Grippers bolt to this flange at the end of a 25 kg robot arm. The datum is the output face of the last reducer.

That face has eight M5 threads on a 44 mm circle, a 28 mm centring bore and a hole for a 4 mm dowel at radius 23. The tool face must lie 32 mm in front of it and follow ISO 9409-1-50-4-M6: rim 63 h8, recess 31.5 H7, four M6 on a 50 mm circle, one 6 H7 dowel hole on the same circle. Between them a fixed lip seal for a 60 mm shaft runs on the flange, from 9.8 to 17.8 mm; the housing round the seal ends there too. To set the joint to zero, a gauge's pin enters a 5 mm hole in the side of the rim, 25.5 mm in front of the datum and opposite the tool's dowel hole.

The load's centre is up to 80 mm beyond the tool face, and torque peaks at 73 N m. Speed is 600°/s, in coolant splash. Tools are changed often. 400 a year.

Threads that see frequent tool changes and a surface that runs under a seal both ask for hard steel. I turn the flange from quenched and tempered 42CrMo4, grind the seal's track and nickel plate it against coolant.

A pilot 3 mm high centres it in the reducer's 28 mm bore. The 60 mm track runs from 0 to 19 mm, with a 1.5 mm chamfer to lead it into the lip. The 63 mm rim starts there, 1.2 mm in front of the fixed housing, and is 13 mm thick.

Both screw circles have to share one face. The eight M5 heads are sunk 14 mm in 9 mm holes, set 22.5° from the tool's threads and dowel. About 2 mm of metal remains between them, and the tool face stays flat. Under each head 18 mm is clamped.

At an assumed 9 kN each, the screws hold 8 × 9 × 0.15 × 22 = 238 N m by friction, over three times the peak. The 4 mm dowel only sets the angle.

CAD program (OpenSCAD, mm):

```openscad
// Tool flange.

$fn = 96;
eps = 0.01;

WRIST_LENGTH = 148;  // J5 to the tool face
PLAY = 0.04;  // taken off a spigot that slides into its H7 seat
POINT = 140;  // drill point angles
JIG_POINT = 118;
CLEAR = 5.5;  // M5
DOWEL_GRIP = 0.02;  // the stock reamer's undersize in the hole that a dowel is pressed into

// J6 reducer's output
OUTPUT_H = 34;
OUTPUT_PCD = 44;
OUTPUT_COUNT = 8;
DOWEL_D = 4;
DOWEL_LENGTH = 10;
DOWEL_RADIUS = 23;

J6_SEAT = 72;
EDGE = 0.5;  // edge break of turned pieces

ADAPTER_T = 10;
NOSE_SEAL = 60;
J6_OUTPUT_X = J6_SEAT + ADAPTER_T + OUTPUT_H;
J6_PILOT = 28;
PILOT_H = 3;
TOOL_L = WRIST_LENGTH - J6_OUTPUT_X;
TOOL_RIM = 63;
TOOL_RIM_H = 13;
TOOL_RECESS = 31.5;
TOOL_RECESS_H = 6;
TOOL_PCD = 50;
TOOL_SCREW_SEAT = 18;

// Copies around the Z axis
module circle_of(d, count, start = 0) {
    for (k = [0 : count - 1])
        rotate([0, 0, start + 360 * k / count])
            translate([d / 2, 0, 0])
                children();
}

// A hole down from z = 0 that ends in a drill's point
module hole(d, depth, angle = POINT) {
    r = d / 2;
    rotate_extrude()
        polygon([
            [0, -depth - r / tan(angle / 2)],
            [r, -depth],
            [r, eps],
            [0, eps]
        ]);
}

// A tapped hole, drawn at the major diameter, with the tap drill's hole below it
module tapped(d, pitch, depth) {
    hole(d - pitch, depth + ceil(2 * pitch));
    translate([0, 0, -depth])
        cylinder(d = d, h = depth + eps);
}

module turned_body() {
    pilot = (J6_PILOT - PLAY) / 2;
    nose = NOSE_SEAL / 2;
    rim = TOOL_RIM / 2;
    recess = TOOL_RECESS / 2;
    rim_z = TOOL_L - TOOL_RIM_H;
    recess_z = TOOL_L - TOOL_RECESS_H;

    rotate_extrude($fn = 192)
        polygon([
            [0, -PILOT_H],
            [pilot - EDGE, -PILOT_H],
            [pilot, -PILOT_H + EDGE],
            [pilot, 0],
            [nose - 1.5, 0],
            [nose, 1.5],
            [nose, rim_z],
            [rim - EDGE, rim_z],
            [rim, rim_z + EDGE],
            [rim, TOOL_L - 1],
            [rim - 1, TOOL_L],
            [recess + EDGE, TOOL_L],
            [recess, TOOL_L - EDGE],
            [recess, recess_z],
            [0, recess_z]
        ]);
}

module tool_sinks() {
    translate([0, 0, TOOL_SCREW_SEAT])
        circle_of(OUTPUT_PCD, OUTPUT_COUNT, 22.5)
            cylinder(d = 9, h = TOOL_L - TOOL_SCREW_SEAT + eps);
}

module tool_holes() {
    translate([0, 0, TOOL_SCREW_SEAT])
        circle_of(OUTPUT_PCD, OUTPUT_COUNT, 22.5)
            hole(CLEAR, TOOL_SCREW_SEAT + 1);
}

module tool_threads() {
    translate([0, 0, TOOL_L])
        circle_of(TOOL_PCD, 4, 45)
            tapped(6, 1, 10);
}

module tool_dowel() {
    translate([0, TOOL_PCD / 2, TOOL_L])
        hole(6, 8);
}

module tool_back_dowel() {
    translate([DOWEL_RADIUS, 0, 0])
        rotate([180, 0, 0])
            hole(DOWEL_D - DOWEL_GRIP, DOWEL_LENGTH / 2 + 1.5, JIG_POINT);
}

// One of the two holes across a joint that the mastering gauge's pins enter when the axis is at zero
module tool_zero() {
    translate([0, -TOOL_RIM / 2, TOOL_L - TOOL_RIM_H / 2])
        rotate([90, 0, 0])
            hole(5, 7, JIG_POINT);
}

difference() {
    turned_body();
    tool_sinks();
    tool_holes();
    tool_threads();
    tool_dowel();
    tool_back_dowel();
    tool_zero();
}
```
